- Datum: the lidar's upright axis at the roof's surface; y points to the rear.
- Stands a lidar on the flat roof of a patrol robot and keeps it level.
- Lidar: 109 mm across, 0.87 kg, flat base, four M4 threads 8 mm deep on an 88 mm circle at 45 degrees to the axes. Its two leads, 4 and 5 mm thick, leave at its middle.
- Roof: 2 mm sheet, flat as far forward as y = −59.4, where it begins to bend down with an outer radius of 8 mm. It has a 24 mm hole for the leads on the axis. Threads for M5 screws lie beneath it at x = ±54, y = −49 and 69.
- A pedestal's face stands at y = 85. The pedestal is 200 mm wide and 134 mm high, and hides about a quarter of the lidar's view, to the rear.
- The lidar's window begins 18 mm above its base, and nothing else may stand in front of it.
- Outdoors; both joints are sealed against rain, and so are the M5 screws, under their heads.
- 50 a year.

The lidar's threads point down and the roof's screws come from above, so the plinth must be hollow under the lidar and solid beside it. It is a 130 × 142 × 24 mm block of 6061-T6, milled from both sides, which gives flat, parallel faces for a level lidar and for the sealant.

A pocket 18 mm deep from below leaves a 6 mm top. The lidar's M4 screws go up through that top, and their heads have room in the pocket. A 24 mm hole passes the leads.

The side walls are 20 mm wide and take the four M5 screws. Their heads sink into seats 11 mm wide and 7 mm deep. Plinth and screws end no higher than the lidar's base, 18 mm under its window. Rain collects in the seats, so the screws need sealant under their heads; without it, water runs down them and through the roof. The end walls are 8 mm. The front one reaches 1.6 mm over the roof's bend, where the gap grows to 0.16 mm and the sealant fills it; the other 6.4 mm lie flat. The rear edge stays 4 mm clear of the pedestal. Tumbling and powder coating finish it for outdoors.

The part in build123d (millimetres):

```python
"""Lidar plinth.

The origin lies at the roof's surface under the block's middle, 10 behind the lidar's axis. LIDAR_Y and PLINTH_Y count from the robot's middle.
"""

from functools import cache
from math import cos, radians, sin
from build123d import *

CLEAR = {2: 2.4, 3: 3.4, 4: 4.5, 5: 5.5, 6: 6.6, 8: 9}  # ISO 273 clearance holes
LIDAR_Y = -301
LIDAR_PCD = 88
PLINTH, PLINTH_Y, PLINTH_SCREW, PLINTH_SEAT, PLINTH_TOP = (130, 142, 24), -291, (54, 59), (11, 7), 6
X, Y, Z = Vector(1, 0, 0), Vector(0, 1, 0), Vector(0, 0, 1)
ADD = Mode.ADD
CUT = Mode.SUBTRACT
STANDING = (Align.CENTER, Align.CENTER, Align.MIN)
SIDES = (1, -1)


def at(origin, z=Z, x=None):
    """A place with its own z and x directions."""
    z = Vector(z).normalized()
    x = Vector(x) if x is not None else (X if abs(z.X) < 0.9 else Y)
    return Plane(origin=origin, z_dir=z, x_dir=x - z * x.dot(z)).location


def polar(r, angle):
    return r * cos(radians(angle)), r * sin(radians(angle))


def circle_of(d, count, start=0):
    return [polar(d / 2, start + k * 360 / count) for k in range(count)]


def corners(x, y):
    return [(sx * x, sy * y) for sx in SIDES for sy in SIDES]


def on(z, points):
    return [(x, y, z) for x, y, *_ in points]


def outline(points, radius=0, plane=Plane.XY):
    """A polygon with rounded corners; a third number in a point is that corner's radius."""
    if sum(a[0] * b[1] - a[1] * b[0] for a, b in zip(points, [*points[1:], points[0]])) < 0:
        points = points[::-1]
    with BuildSketch(plane) as sketch:
        Polygon(*[p[:2] for p in points], align=None)
        for p in points:
            if r := p[2] if len(p) > 2 else radius:
                fillet(sketch.vertices().sort_by_distance((*p[:2], 0))[0], r)
    return sketch.sketch


def rectangle(x0, x1, y0, y1):
    return [(x0, y0), (x1, y0), (x1, y1), (x0, y1)]


def prism(points, z0, z1, radius=0, plane=Plane.XY, mode=ADD):
    extrude(outline(points, radius, plane.offset(z0)), z1 - z0, dir=plane.z_dir, mode=mode)


def block(x0, x1, y0, y1, z0, z1, radius=0, mode=ADD):
    prism(rectangle(x0, x1, y0, y1), z0, z1, radius, mode=mode)


def rods(d, length, starts, along=Z, mode=ADD):
    with Locations(*[at(p, along) for p in starts]):
        Cylinder(d / 2, length, align=STANDING, mode=mode)


def holes(d, depth, starts, along=-Z):
    rods(d, depth, starts, along, CUT)


LIDAR_CABLE_HOLE = 24
LIDAR_SCREWS = [(x, y + LIDAR_Y - PLINTH_Y) for x, y in circle_of(LIDAR_PCD, 4, 45)]


@cache
def make_lidar_plinth():
    x, y, h = PLINTH[0] / 2, PLINTH[1] / 2, PLINTH[2]
    with BuildPart() as plinth:
        block(-x, x, -y, y, 0, h, 12)
        block(20 - x, x - 20, 8 - y, y - 8, 0, h - PLINTH_TOP, 10, CUT)
        holes(LIDAR_CABLE_HOLE, h, [(0, LIDAR_Y - PLINTH_Y, h)])
        holes(CLEAR[4], PLINTH_TOP, on(h, LIDAR_SCREWS))
        holes(CLEAR[5], h, on(h, corners(*PLINTH_SCREW)))
        holes(*PLINTH_SEAT, on(h, corners(*PLINTH_SCREW)))
    return plinth.part


result = make_lidar_plinth()
```
